- Draws a slide-in power module into its connector over the last 10 mm, pushes it out again, and then serves as its grip.
- Datum: middle of the module's rear face; x toward the shelf's side wall, y out to the rear, z up.
- Pivots: 5 mm shoulders at x 41.2, y 12, on case lugs whose inner faces are at z ±41.2.
- Side wall: a post with its face at x 52. Its front side, at y 17.5, is what the lever pulls against. The post must also turn the lever in as the module arrives. A second post stands before it, its face also at x 52 and its rear side at y 8. To push the module out, the lever bears first on that side, then on the first post's rear side, at y 22.
- Latch: a sprung paddle, 32 mm wide, stands at x −44.5 and hooks over the lever 22 mm behind the face. Its barb reaches to x −47.1.
- A fan grille and a mains inlet lie behind the lever. Cords must pass.
- Swing: 74 degrees. Hand force: up to 50 N, at x −49 at worst.
- Fingers grip it bare-handed.
- 80,000 a year.

Two pivots, one above and one below, suggest a bail: two arms joined by a cross bar. It is one blank of galvanised steel, 1.5 mm thick, with both arms folded, and it is tumbled so that no edge cuts the hand. The arms run 0.2 mm inside the case lugs.

The cross bar is 24 mm wide and lies at the end far from the pivot, which leaves the inlet free. A window 15.5 x 36 mm in it lets the latch through, and its edge is what the barb holds.

Past the pivot each arm ends in a toe and a heel. The heel meets the post as the module slides in and turns the toe behind it. The toe reaches 13 mm from the pivot, 2.2 mm past the post's face.

Each arm takes 25 N at 90 mm, so 173 N at the toe's tip. Its root, 4 mm back, is 5 mm deep: 173 x 4 / 6.25 mm³ = 110 MPa, which this sheet bears. The eyes are 5.15 mm.

The model, in CadQuery:

```python
"""Power lever. A bail: cross bar with the latch's window, and two arms that end in toe and heel."""

import cadquery as cq

PIVOT_Y = 12
LEVER_T = 1.5
EYE = 5.15
ARM_W = 5.3
TOE = [(4, -ARM_W), (9, 0.3), (13, 1.5), (13, ARM_W)]  # about the pivot
HEEL = [(6, ARM_W), (3.5, 8), (2.5, 12.6), (-1, 12.6), (-6, ARM_W)]  # meets the post as the module slides in, and turns the toe in between the two posts
PSU_H = 42
PSU_T = 0.8
PSU_PIVOT = 41.2
BAR_Y = 22
BAR_X = (-49, -25)
FOOT_T = 3
BAR_WINDOW = (-45.5, -30)

t, z = LEVER_T, PSU_H - PSU_T - 0.2 - LEVER_T / 2
left, right = BAR_X
inner, outer = z - t / 2, z + t / 2

# Bent sheet; the inside radius is one thickness.
bar = (
    cq.Workplane("YZ", origin=(left, 0, 0))
    .moveTo(BAR_Y, 0)
    .lineTo(BAR_Y, outer - 2 * t)
    .tangentArcPoint((BAR_Y - 2 * t, outer), relative=False)
    .lineTo(PIVOT_Y, outer)
    .lineTo(PIVOT_Y, inner)
    .lineTo(BAR_Y - 2 * t, inner)
    .tangentArcPoint((BAR_Y - t, inner - t), relative=False)
    .lineTo(BAR_Y - t, 0)
    .close()
    .extrude(right - left)
)

arm = [(left, PIVOT_Y + ARM_W), (left, FOOT_T + 3), (right, 0.1), (0, PIVOT_Y - ARM_W)]
plate = (
    cq.Workplane("XY", origin=(0, 0, inner))
    .polyline(arm + [(PSU_PIVOT + u, PIVOT_Y + v) for u, v in TOE + HEEL])
    .close()
    .extrude(t)
    .edges("|Z")
    .fillet(0.8)
)
eye = cq.Workplane("XY", origin=(PSU_PIVOT, PIVOT_Y, inner)).circle(EYE / 2).extrude(t)

window = (
    cq.Workplane("XZ", origin=(sum(BAR_WINDOW) / 2, BAR_Y, 0))
    .rect(BAR_WINDOW[1] - BAR_WINDOW[0], 36)
    .extrude(t)
    .edges("|Y")
    .fillet(1)
)

lever = bar.union(plate).cut(eye).mirror("XY", union=True).cut(window)

result = lever
```
